- The rear end of a welded splash cover on a mine robot; 40 needed a year.
- Datum: the top edge of the hull's rear wall, on the centreline.
- Side panels of 1.5 mm sheet have outer faces 222.5 to each side. They reach 3 behind the datum, from 15 below it to 78 above.
- From there the cover narrows and leans forward to the deck's rear edge: 208.5 to each side, 11 ahead of the datum, 133 above it.
- A pad with switches stands 12 out from the hull wall, from 23 below the datum downward.
- The cover must lift straight off, and water must drain at its lower edge. People lift it by that edge, bare-handed.
- Splashing water and mud; no other load.

Two flat faces are asked for, an upright one and one that leans forward 14 mm over a rise of 55. I fold both from one sheet of 1.5 mm DC01, with a single bend of 14° and 2 mm inside radius. Two sheets would need a weld 445 mm long there, ground flush.

The side edges stop where the inner corners of the two sheets touch, which makes the upright face 442 mm wide. The open corner outside is filled by the weld.

The sheet's inner face passes 1.5 mm behind the hull, enough for the cover to lift off without rubbing. Its lower edge hangs 15 mm below the hull's top and 8 mm above the pad, so water runs off outside the joint.

That edge is the only free one, and hands hold it. Both its corners are broken by 0.3 mm before painting.

The model, in FreeCAD:

```python
"""Cover tail. Drawn in the robot's place: z = 0 is the floor, +y points to the rear, and the brief's datum lies at (0, 521, 295)."""

import math
import FreeCAD as App
import Part
from FreeCAD import Vector

HULL_X = 220
HULL_REAR = 521
COVER_T, COVER_R, COVER_RIM, SHOULDER_Z, DECK_Z = 1.5, 2, 280, 373, 428
RIM_BREAK = 0.3  # the cover is lifted by its lower rim, so both edges are brushed off by hand as the seams are dressed
COVER_PLAY = (1, 1.5)
COVER_X, COVER_REAR = HULL_X + COVER_T + COVER_PLAY[0], HULL_REAR + COVER_T + COVER_PLAY[1]
DECK_LEAN = 14

# What stays flat of a facet: it ends where a bend starts, and at a seam where the two sheets touch.
angle = math.atan2(DECK_LEAN, DECK_Z - SHOULDER_Z)
back = (COVER_R + COVER_T) * math.tan(angle / 2)
outward = Vector(0, math.cos(angle), math.sin(angle))
up = Vector(0, -math.sin(angle), math.cos(angle))
deck_side_outward = Vector(math.cos(angle), 0, math.sin(angle))
side_back = COVER_T * math.tan(outward.getAngle(deck_side_outward) / 2)
deck_back = COVER_T * math.tan((math.pi / 2 - angle) / 2)


def lean_x(height):
    """Half the width of the leaning facet's flat part, at a height along its slope."""
    return COVER_X - height * math.sin(angle) - side_back * math.hypot(1, math.sin(angle))


# The rim is the cover's only free edge; every other edge of its skin lies in a weld.
wall_x = COVER_X - COVER_T
inner_y = COVER_REAR - COVER_T
bend_z = SHOULDER_Z - back
profile = Part.makePolygon([
    Vector(-wall_x, inner_y, COVER_RIM + RIM_BREAK),
    Vector(-wall_x, inner_y + RIM_BREAK, COVER_RIM),
    Vector(-wall_x, COVER_REAR - RIM_BREAK, COVER_RIM),
    Vector(-wall_x, COVER_REAR, COVER_RIM + RIM_BREAK),
    Vector(-wall_x, COVER_REAR, bend_z),
    Vector(-wall_x, inner_y, bend_z),
    Vector(-wall_x, inner_y, COVER_RIM + RIM_BREAK),
])
wall = Part.Face(profile).extrude(Vector(2 * wall_x, 0, 0))

# The bend is as wide as the narrower of the two flat parts
bend_x = min(wall_x, lean_x(back))
section = Part.makePolygon([
    Vector(-bend_x, inner_y, bend_z),
    Vector(bend_x, inner_y, bend_z),
    Vector(bend_x, COVER_REAR, bend_z),
    Vector(-bend_x, COVER_REAR, bend_z),
    Vector(-bend_x, inner_y, bend_z),
])
bend = Part.Face(section).revolve(
    Vector(0, COVER_REAR - COVER_R - COVER_T, bend_z), Vector(1, 0, 0), math.degrees(angle))

# Leaning facet, from the bend up to the deck
slope = math.hypot(DECK_LEAN, DECK_Z - SHOULDER_Z)
low, high = back, slope - deck_back
shoulder = Vector(0, COVER_REAR, SHOULDER_Z)
corners = [
    shoulder + up * low + Vector(-lean_x(low), 0, 0),
    shoulder + up * low + Vector(lean_x(low), 0, 0),
    shoulder + up * high + Vector(lean_x(high), 0, 0),
    shoulder + up * high + Vector(-lean_x(high), 0, 0),
]
lean = Part.Face(Part.makePolygon(corners + corners[:1])).extrude(outward * -COVER_T)

tail = wall.multiFuse([bend, lean]).removeSplitter()

result = tail
Part.show(result)
```
